- Floor of the pocket at each end of a 3 m sheet folder's frame, in which two hydraulic cylinders stand. It ties the frame's inner web to the side plate.
- Measure inward from the side plate's inner face, and forward from the end plate of the table's rail.
- The side plate runs along it from 20 to 603 forward. The web, 20 thick, stands on it 150 to 170 inward, from 112 to 603 forward.
- Two 80 mm square tubes pass beneath, centred 60 and 525 forward.
- A strip for the pocket's rear panel stands on it, reaching 335 inward.
- The rail's end plate is 10 thick. Two M10 x 30 bolts come through it, 140 and 240 inward.
- Load: the folding cylinder (80 bore, 170 bar) pushes down with 85 kN, half on the web. The clamp's forces mostly balance higher up.
- Dry workshop, some oil. 120 a year.

The shelf has to join web and side plate stiffly and give the table's rail something to bolt to. A flat plate does both: S355, 25 thick, profile-cut to 335 x 603 and welded in.

Suppose the web passed its whole 43 kN to the shelf. With 160 mm from the web's middle to the side plate that is 6.9 kNm. Over the 583 mm that meet the side plate, 25 mm of thickness gives 6.9 kNm / (583 × 25² / 6) = 114 MPa, about a third of yield.

The thickness also lets the rail's bolts go straight into the rear edge. An M10 thread leaves 7.5 mm of steel above and below it, so no bracket is needed. The holes are 26 deep, and the bolts reach 20 into them. They are tapped after welding, so that shrinkage can't shift them.

The outline is a plain rectangle, so the same piece, turned over, fits either end.

The model, in FreeCAD:

```python
"""Bottom shelf, as it lies at the right end.

The side plate's inner face is x = 75, and inward is -x. The rail's end plate meets the shelf at y = -635, and forward is +y.
z = 0 is the middle of the thickness.
"""

import FreeCAD as App
import Part
from FreeCAD import Vector

SIDE_X = (1765, 1795)
BLIND = {3: 10, 4: 11, 5: 12, 6: 14, 8: 20, 10: 24, 12: 30}  # depth of a blind tapped hole
CYLINDER_X = 1690  # plane of both cylinders of an end
SHELF_X, SHELF_Y, SHELF_T = 1430, -635, 25  # inner and rear edge
FRONT_Y = (-32, -7)
RAIL_X = 1575
RAIL_END_HOLES = (-50, 50)
Y = Vector(0, 1, 0)

shelf = Part.makeBox(
    SIDE_X[0] - SHELF_X,
    FRONT_Y[0] - SHELF_Y,
    SHELF_T,
    Vector(SHELF_X - CYLINDER_X, SHELF_Y, -SHELF_T / 2),
)
holes = [
    Part.makeCylinder(10 / 2, BLIND[10] + 2, Vector(RAIL_X + u - CYLINDER_X, SHELF_Y, 0), Y)
    for u in RAIL_END_HOLES
]
shelf = shelf.cut(holes)

result = shelf
Part.show(result)
```
